Post between two plates of a light quadcopter, four per aircraft, 1,200 a year.

The plates' inner faces are 25 mm apart. From below, an M3 screw enters the post by 6 mm. From above, an M3 screw enters by 6 or 8 mm, depending on whether a cover is fitted; it is tightened to 0.5 N m at most.

A rigid printed sleeve slips down over the post from above, and the post has to carry it. The sleeve's bore is 5.1 mm. At its top, flush under the upper plate, is a collar with a 4.5 mm bore. The collar ends in a 118 degree conical seat, which reaches 5.0 mm diameter 2.55 mm below the plate. The plate should nip the collar lightly so that the sleeve can't rattle.

Weight matters, and the aircraft flies in damp weather.

A light post with a thread in each end and a step for the sleeve is a turning job: 5 mm bar in 6061-T6, anodised black against damp.

The body is 5 mm, 0.1 mm under the sleeve's bore. The top 2.5 mm is turned down to 4.4 mm to pass the collar. The shoulder so made meets the conical seat 0.05 mm before the plate is down, and that is the nip.

Each end is tapped M3 to 9.5 mm, which takes the 8 mm entry with room to spare, and drilled 11 mm deep. Between the two drill points 1.5 mm of metal remains. Both ends alike means one tapping routine.

The thin spot is the stepped end. At 0.5 N m the screw pulls about 830 N, and the end face, less its chamfers, is 5.3 mm²: 157 MPa, against a yield of about 276.

The model, in CadQuery:

```python
"""Standoff."""

import math
import cadquery as cq

STANDOFF_L = 25
M3, M3_PITCH = 3, 0.5
LEAD_IN = 0.3  # widens each thread's mouth, on the diameter
STANDOFF_D = 5
TAP_DRILL_D = M3 - M3_PITCH
THREAD_DEPTH, DRILL_DEPTH = 9.5, 11  # takes the top screw with the cover or without
SPIGOT_D, SPIGOT_L = 4.4, 2.5
EDGE_BREAK = 0.1
DRILL_ANGLE = 118
DRILL_POINT = TAP_DRILL_D / 2 / math.tan(math.radians(DRILL_ANGLE / 2))

r, spigot_r, shoulder = STANDOFF_D / 2, SPIGOT_D / 2, STANDOFF_L - SPIGOT_L
standoff = (
    cq.Workplane("XZ")
    .polyline([(0, 0), (r - EDGE_BREAK, 0), (r, EDGE_BREAK), (r, shoulder), (spigot_r, shoulder),
               (spigot_r, STANDOFF_L - EDGE_BREAK), (spigot_r - EDGE_BREAK, STANDOFF_L), (0, STANDOFF_L)])
    .close()
    .revolve(360, (0, 0), (0, 1))
)

# A tapped hole in each end
tapped_hole = (
    cq.Workplane("XZ")
    .polyline([(0, 0), (M3 / 2 + LEAD_IN / 2, 0), (M3 / 2, LEAD_IN / 2), (M3 / 2, THREAD_DEPTH), (TAP_DRILL_D / 2, THREAD_DEPTH),
               (TAP_DRILL_D / 2, DRILL_DEPTH), (0, DRILL_DEPTH + DRILL_POINT)])
    .close()
    .revolve(360, (0, 0), (0, 1))
)
standoff = standoff.cut(tapped_hole).cut(tapped_hole.mirror("XY", (0, 0, STANDOFF_L / 2)))

result = standoff
```
